Please design the flap that closes and steers the outlet of a wall-mounted air conditioner. It turns 98° from shut. Datum: pivot axis and mid-length, in mm, with the flap shut.

The opening runs from 26 behind the axis to 54.5 in front, and ±338 in length. Shut, the flap continues the cabinet's underside, a cylinder of radius 180 centred 60.5 behind the axis and 158 above it. A fixed strut, 2 mm thick at −23, crosses the opening above the flap. Up to 16 behind the axis it stays outside a 31 mm radius; from there to 2 behind, its underside is level, 26.8 above the axis, and it then falls to 19.5 above at 50 in front.

It hangs on fixed 5 mm pins: one at the left end, from −339 to −330.5, and one each side of a 2 mm support at −31, out to −37 and −25. At the right, a drive coupling 4.8 mm across with flats 3 apart reaches from 327 to 337. The geared motor must hold it unpowered: keep its weight moment under 20 mN·m.

Air is between 5 and 50 °C. It must come off for cleaning. 200,000 a year.

A visible strip that must snap on and off suits ABS, injection moulded with the show face in the cavity. It is 671 mm long, which leaves 2.5 mm at each end, and its outer face follows the 180 mm radius.

The skin tapers from 3 mm at the rear edge, through 2.2, to 1.6 at the front. With a 2 mm rib along the rear edge, this moves weight behind the axis, where the flap is short. The moment left is estimated at 11 mN·m at the worst angle, which is shut. The rib also stiffens the long span. At 98°, though, the top rear corner of a plain rib would clear the strut by only 0.04 mm, which is less than the mouldings can vary, so it might strike. The rib therefore has a notch at −23, 8 mm wide and 3 mm deep, which leaves 0.9 mm. Below the notch, 2.5 mm of the rib still stands on the skin.

Three clips take the pins. Their bores are 5.2 mm and their mouths 4.7, so each holds by 0.15 mm a side; that is shallow, but it lets them strip off the mould's core. Two forks, 3.1 mm wide inside, take the coupling's flats and turn the flap. All five open upward, so the flap presses on from below in one movement.

CAD program (FreeCAD, mm):

```python
"""Flap. Thick and ribbed behind the pivot and thin before it, so that the stepper holds it with no current.

Drawn about the pivot with its chord level; shut, it is turned 25 degrees from this, front edge up.
"""

import FreeCAD as App
import Part
from FreeCAD import Vector
from math import cos, radians, sin, sqrt, tan

DRAFT = 0.6
SLOPE = tan(radians(DRAFT))
BELLY = (59.5, 180)
BELLY_R = 180
FLAP_HALF, FLAP_X, FLAP_TILT = 335.5, (96.5, 170), 25
PIVOT = (120, 22)
PIVOT_PIN = 5
MIDDLE = -31
STRUT_Y = -23
FLAP_SKIN = (3, 2.2, 1.6)


def belly(x, inset=0):
    return x, BELLY[1] - sqrt((BELLY_R - inset) ** 2 - (x - BELLY[0]) ** 2)


def turned(point, angle):
    x, z, a = point[0], point[1], radians(angle)
    return x * cos(a) - z * sin(a), x * sin(a) + z * cos(a)


def shifted(origin, step):
    return origin[0] + step[0], origin[1] + step[1]


def flap_point(x, inset=0):
    """A point of the flap's skin about its pivot, with the chord level."""
    return turned(shifted(belly(x, inset), (-PIVOT[0], -PIVOT[1])), -FLAP_TILT)


def prism(points, step):
    return Part.Face(Part.makePolygon(points + points[:1])).extrude(step)


def along_x(points, start, length):
    """A prism along x from a profile in y and z."""
    return prism([Vector(start, y, z) for y, z in points], Vector(length, 0, 0))


def along_y(points, start, length):
    """A prism along y from a profile in x and z."""
    return prism([Vector(x, start, z) for x, z in points], Vector(0, length, 0))


def slot(width, bottom, top):
    return Part.makeBox(width, 10, top - bottom, Vector(-width / 2, -5, bottom))


def bracket(profile, y):
    """A profile in x and z, 2.2 thick at the pivot's height; its sides spread by the draft downward."""
    top, bottom = 5, -12
    slab = along_x([
        (y - 1.1 + SLOPE * bottom, bottom),
        (y + 1.1 - SLOPE * bottom, bottom),
        (y + 1.1 - SLOPE * top, top),
        (y - 1.1 + SLOPE * top, top),
    ], -10, 20)
    return profile.translated(Vector(0, y, 0)).common(slab)


HEEL = flap_point(FLAP_X[0], FLAP_SKIN[0])
HEEL_RIB = shifted(HEEL, (1.2, 5.5))

rear, front = FLAP_X
outline = [
    Vector(x, -FLAP_HALF, z)
    for x, z in (
        flap_point(rear),
        flap_point(135),
        flap_point(front),
        flap_point(front - 1, FLAP_SKIN[2]),
        flap_point(135, FLAP_SKIN[1]),
        HEEL,
    )
]
skin = Part.Face(Part.Wire([
    Part.Arc(outline[0], outline[1], outline[2]).toShape(),
    Part.LineSegment(outline[2], outline[3]).toShape(),
    Part.Arc(outline[3], outline[4], outline[5]).toShape(),
    Part.LineSegment(outline[5], outline[0]).toShape(),
])).extrude(Vector(0, 2 * FLAP_HALF, 0))

# The rib's sides and ends spread by the draft downward, with conical corners between them
rib_x, rib_top = HEEL_RIB
rib_bottom = rib_top - 6.5
rib_half = FLAP_HALF - 1
spread = 6.5 * SLOPE
rib = along_y([
    (rib_x - 1, rib_top),
    (rib_x + 1, rib_top),
    (rib_x + 1 + spread, rib_bottom),
    (rib_x - 1 - spread, rib_bottom),
], -rib_half, 2 * rib_half)
rib_ends = [
    along_x([
        (side * rib_half, rib_top),
        (side * rib_half, rib_bottom),
        (side * (rib_half + spread), rib_bottom),
    ], rib_x - 1, 2)
    for side in (-1, 1)
]
for x, y, angle in ((1, rib_half, 0), (-1, rib_half, 90), (-1, -rib_half, 180), (1, -rib_half, 270)):
    corner = Vector(rib_x + x, y, rib_bottom)
    cone = Part.makeCone(spread, 0, 6.5, corner, Vector(0, 0, 1), 90)
    cone.rotate(corner, Vector(0, 0, 1), angle)
    rib_ends.append(cone)
rib = rib.multiFuse(rib_ends).removeSplitter()

# A notch lets the rib pass under the strut when the flap is fully open; its sides spread by the draft upward
notch = along_x([
    (STRUT_Y - 4, rib_top - 3),
    (STRUT_Y + 4, rib_top - 3),
    (STRUT_Y + 4 + 4 * SLOPE, rib_top + 1),
    (STRUT_Y - 4 - 4 * SLOPE, rib_top + 1),
], rib_x - 2, 4)
parts = [rib.cut(notch)]

# Three clips for the pivot pins and two forks for the flats of the coupling
foot = along_y([(5.4, -10.6), (4.4, 3.6), (-4.4, 3.6), (-5.4, -9)], -5, 10)
bore = Part.makeCylinder(PIVOT_PIN / 2 + 0.1, 10, Vector(0, -5, 0), Vector(0, 1, 0))
# The seam of the bore lies in the slot
bore.rotate(Vector(0, 0, 0), Vector(0, 1, 0), 90)
clip = foot.cut(bore).cut(slot(PIVOT_PIN - 1.4, -6.5, 6.5)).cut(slot(PIVOT_PIN - 0.3, 0, 5))
for y in (1.3 - FLAP_HALF, MIDDLE - 2.8, MIDDLE + 2.8):
    parts.append(bracket(clip, y))

fork = foot.cut(slot(3.1, -2.5, 2.5)).cut(slot(2.6, -6.5, 6.5))
for y in (FLAP_HALF - 6, FLAP_HALF - 1.3):
    parts.append(bracket(fork, y))

result = skin.multiFuse(parts).removeSplitter()
Part.show(result)
```
